A servo turns a 6 mm cross shaft in a model helicopter, and this part changes that turn into lift at the front of the swashplate. It is keyed to the shaft by a dog-point M3 screw, whose 2 mm tip enters a hole in the shaft. At 33 mm from the shaft's axis it carries a forked link, whose two eyes stand 12.3 mm apart and turn on sleeves held by M2 screws, one from each side, reaching 3.8 mm in. The shaft brings up to 1 N m, which is 30 N at the link, over 45° each way. Behind the shaft runs the mast; its surface is 6 mm from the shaft's axis. One per helicopter, 1,000 a year.

The mast leaves little room, so the hub has a radius of 5.5 mm and clears it by 0.5 mm. The key screw needs more thread than that hub offers. It gets a stub on the upper side, 6.5 mm high and narrower than the hub, which stays clear of the mast through the 45° of swing. The dog carries 1,000 / 3 = 333 N, or 106 MPa in shear.

The width of 12 mm comes from the fork: it leaves 0.15 mm beside each eye, and it takes a blind M2 thread from each side, 4.6 mm deep. The load hardly matters, as 30 N would give about 4 MPa in a solid arm. A window therefore lightens it. The strips beside it share the 30 N and each bends on its own: 15 N x 6 mm on a section 12 mm wide and 1.8 mm thick is 14 MPa, and the arm's own bending adds 3 MPa. That makes 17 MPa, against about 275 MPa at yield.

Outline, window and bore are milled from 6061-T6 in one set-up, so the arm lies true to the shaft. The threads follow in a jig.

The part in FreeCAD (millimetres):

```python
"""Elevator lever, from the shaft's axis at mid-width: x to the link, y up, z along the shaft."""

import math
import FreeCAD as App
import Part
from FreeCAD import Vector

Y = Vector(0, 1, 0)
Z = Vector(0, 0, 1)
PITCH = {2: 0.4, 2.5: 0.45, 3: 0.5, 4: 0.7, 7: 0.5}  # M7 is a fine thread
LEAD = 0.3
SLIP = 0.03
BLEND = 3.2
CROSS_D = 6
CRANK = 33
ELEVATOR_W = 12


def taper_arm(length, root, tip, angle=0):
    """A lever's arm from a round root at the origin to a round tip."""
    lean = math.asin((root - tip) / length)
    s, c = math.sin(lean), math.cos(lean)
    z = -ELEVATOR_W / 2
    root_top = Vector(root * s, root * c, z)
    root_low = Vector(root * s, -root * c, z)
    tip_top = Vector(length + tip * s, tip * c, z)
    tip_low = Vector(length + tip * s, -tip * c, z)
    wire = Part.Wire([
        Part.LineSegment(root_low, tip_low).toShape(),
        Part.Arc(tip_low, Vector(length + tip, 0, z), tip_top).toShape(),
        Part.LineSegment(tip_top, root_top).toShape(),
        Part.Arc(root_top, Vector(-root, 0, z), root_low).toShape(),
    ])
    arm = Part.Face(wire).extrude(Vector(0, 0, ELEVATOR_W))
    return arm.rotated(Vector(0, 0, 0), Z, angle)


def upright_edges(shape):
    """The edges along z of a prism centred on z = 0."""
    return [e for e in shape.Edges if abs(e.CenterOfMass.z) < 0.01]


def drill(shape, at, way, d, depth):
    return shape.cut(Part.makeCylinder(d / 2, depth, at, way))


def tap(shape, at, way, size, depth):
    """A blind tapped hole with its core hole beyond the thread."""
    shape = drill(shape, at, way, size, depth)
    return drill(shape, at, way, size - PITCH[size], depth + 2.5 * PITCH[size])


def seat(shape, at, way, d, depth, lead=LEAD):
    """A round bore with its lead-in, here for the shaft."""
    shape = drill(shape, at, way, d, depth)
    return shape.cut(Part.makeCone(d / 2 + lead, d / 2, lead, at, way))


part = taper_arm(CRANK, 5.5, 3.5).fuse(taper_arm(3, 5.4, 3.5, 90)).removeSplitter()
# the inside corner between the two arms, rounded for the cutter
corner = [e for e in upright_edges(part) if e.CenterOfMass.x > 1 and e.CenterOfMass.y > 5]
part = part.makeFillet(BLEND, corner)

# window through the long arm
z = -ELEVATOR_W / 2
points = [Vector(-9, -2.5, z), Vector(9, -2.2, z), Vector(9, 2.2, z), Vector(-9, 2.5, z)]
window = Part.Face(Part.makePolygon(points + points[:1])).extrude(Vector(0, 0, ELEVATOR_W))
window = window.makeFillet(2.4, [e for e in upright_edges(window) if e.CenterOfMass.x < -8.9])
window = window.makeFillet(2.1, [e for e in upright_edges(window) if e.CenterOfMass.x > 8.9])
part = part.cut(window.translated(Vector(CRANK / 2 + 1, 0, 0)))

part = seat(part, Vector(0, 0, ELEVATOR_W / 2), -Z, CROSS_D + SLIP, ELEVATOR_W)
for s in (1, -1):
    part = tap(part, Vector(CRANK, 0, s * ELEVATOR_W / 2), Vector(0, 0, -s), 2, 4.6)
part = drill(part, Vector(0, 0, 0), Y, 3, 7)

result = part
Part.show(result)
```
